A steel column that carries a robot's head has to stand on the box floor and come off it again. The column is a U channel of 2.5 mm sheet, 70 mm wide; taking x rearward from the back of its web and y from its middle, its flanges run forward to x -20. The floor offers M6 threads at x -12 and 23, y ±47, and a cable grommet at x 22, 40 mm across, that stands 1.5 mm proud; a cover lies 40 mm ahead and a liner 43 mm behind. A hand on the head leaves 19 N sideways at this level, because the column's top is tied too, and column and head weigh about 35 N; 200 a year.

The forces are small, so the piece mainly has to be weldable and flat under four screws. A 3 mm mild steel plate does both: it is thicker than the column's 2.5 mm sheet, so it takes the weld without burning through. It is laser cut and needs no bend.

It measures 60 x 116 mm, from x -25 to 35, which covers the channel and all four screws and stays clear of cover and liner. The 6.6 mm holes lie outside the channel, so a straight driver reaches them from above.

The grommet sits right behind the web. A round-ended cut-out 44 mm wide clears it by 2 mm and starts at the back of the web. Since it reaches past the plate's rear edge, it is left open there, and the foot becomes a U with two legs 36 mm wide. The cables can then pass straight up behind the column.

The part in build123d (millimetres):

```python
"""Spine foot. The back of the column's web is at x = -223, the plate's underside at z = 0."""

from build123d import *

PLATE_T = 3
SPINE_FOOT, SPINE_SCREWS = ((-248, -188), 58), [(x, s * 47) for x in (-235, -200) for s in (-1, 1)]
CABLE_HOLE_X, CABLE_HOLE = -201, 35
CLEAR = {3: 3.4, 4: 4.5, 5: 5.5, 6: 6.6, 8: 9}  # ISO 273, medium


def polygon(points, radius=0):
    face = Face(Wire.make_polygon(points))
    face = face.fillet_2d(radius, face.vertices()) if radius else face
    return face if face.normal_at().Z > 0 else -face


def span(xs, ys, radius=0):
    return polygon([(xs[0], ys[0]), (xs[1], ys[0]), (xs[1], ys[1]), (xs[0], ys[1])], radius)


def cut_holes(plane, points, d, depth=None):
    """Holes in the part being built: through all, or depth to each side of the plane."""
    with Locations(*[plane * Pos(*p) for p in points]):
        Cylinder(d / 2, 2 * (depth or 1000), mode=Mode.SUBTRACT)


with BuildPart() as foot:
    with BuildSketch():
        add(span(SPINE_FOOT[0], (-SPINE_FOOT[1], SPINE_FOOT[1]), 4))
        with Locations((CABLE_HOLE_X + 10, 0)):
            SlotOverall(CABLE_HOLE + 29, CABLE_HOLE + 9, mode=Mode.SUBTRACT)
    extrude(amount=PLATE_T)
    cut_holes(Plane.XY, SPINE_SCREWS, CLEAR[6])

result = foot.part
```
